A patient hoist has to notice a slack strap, and a roll that is nearly unwound. In both places a sprung lever rests on the strap and works a switch. One shape should do for both: two per hoist, 1,000 a year.

Seen from the pivot:
- The pivot is a 5 mm shoulder screw with 9 mm of free length.
- The strap's face lies to the left, 17.4 mm away in one place and 5.4 mm in the other. It may be touched 25 to 40 mm below the pivot, and runs past at up to 45 mm/s.
- To the right, 20 mm out, is the switch's pin button. It asks 0.5 N, and must be pressed in 1.2 mm when the lever has followed the strap by 13°.
- A spring pulls down and outward on a 3 mm pin, also 20 mm out. With the switch pressed, its line of pull passes 14 mm from the pivot. Switch and spring are set round each pivot to suit.
- The strap must not wear.

The lever is an angle: one arm hangs down to the strap, the other reaches out over the switch. It is flat, so it is laser-cut from 8 mm acetal sheet, which slides on polyester without grease and fits the 9 mm on the screw.

- The strap arm is 34 mm long and ends in a nose of 3 mm radius, which lays a round face on the running strap. But the strap is 38 mm wide and the lever only 8 mm, so the nose's two side edges rub on it as well, and the laser leaves them sharp. Both are therefore rounded to a 1 mm radius after cutting, and on up the arm, which leaves the nose 6 mm of straight face. The hollow behind the nose has a 2 mm radius, so that the rounding cutter gets through. At that length it touches about 31 mm below the pivot in one place and 34 mm in the other, which lets one shape serve both.
- The tail is 24 mm long and reaches 4 mm past the button's middle. Its flat underside presses the pin.
- The spring's pin is pressed into a 3 mm hole right above the button. The spring pulls aslant, though, with an arm of 14 mm against the button's 20 mm, so with the switch pressed it must still pull at least 0.5 × 20 / 14 = 0.7 N.
- The pivot is reamed to 5.2 mm, so that the lever falls freely.

CAD program (build123d, mm):

```python
"""Feeler. Its spring lays the nose on the strap. If that is slack, or three turns are left, the tail comes down on a switch."""

from build123d import *

FEELER_L = 34
FEELER_TAIL = 20
FEELER_W = 9
FEELER_T = 8
FEELER_NOSE = 3
FEELER_ROUND = 1  # the nose's side edges rub on the strap
FEELER_EYE = 5.2
FEELER_HOOK = (20, 1)

with BuildPart() as part:
    with BuildSketch():
        with Locations((FEELER_NOSE, 0)):
            Rectangle(FEELER_W / 2, FEELER_L, align=(Align.MAX, Align.MAX))
        with Locations((0, -FEELER_L)):
            Circle(FEELER_NOSE)
    extrude(amount=FEELER_T / 2, both=True)
    fillet(part.edges().filter_by(Axis.Z).group_by(Axis.Y)[1], 2)  # the hollow behind the nose
    fillet(part.edges().group_by(Axis.Y)[0], FEELER_ROUND)  # runs on up the arm
    with BuildSketch() as outline:
        with Locations((0, -FEELER_NOSE)):
            Rectangle(FEELER_TAIL + 4, FEELER_NOSE + FEELER_W / 2, align=(Align.MIN, Align.MIN))
        fillet(outline.vertices().group_by(Axis.X)[-1], 2)
        Circle(FEELER_W / 2)
    extrude(amount=FEELER_T / 2, both=True)
    Hole(FEELER_EYE / 2)
    with Locations(FEELER_HOOK):
        Hole(3 / 2)

result = part.part
```
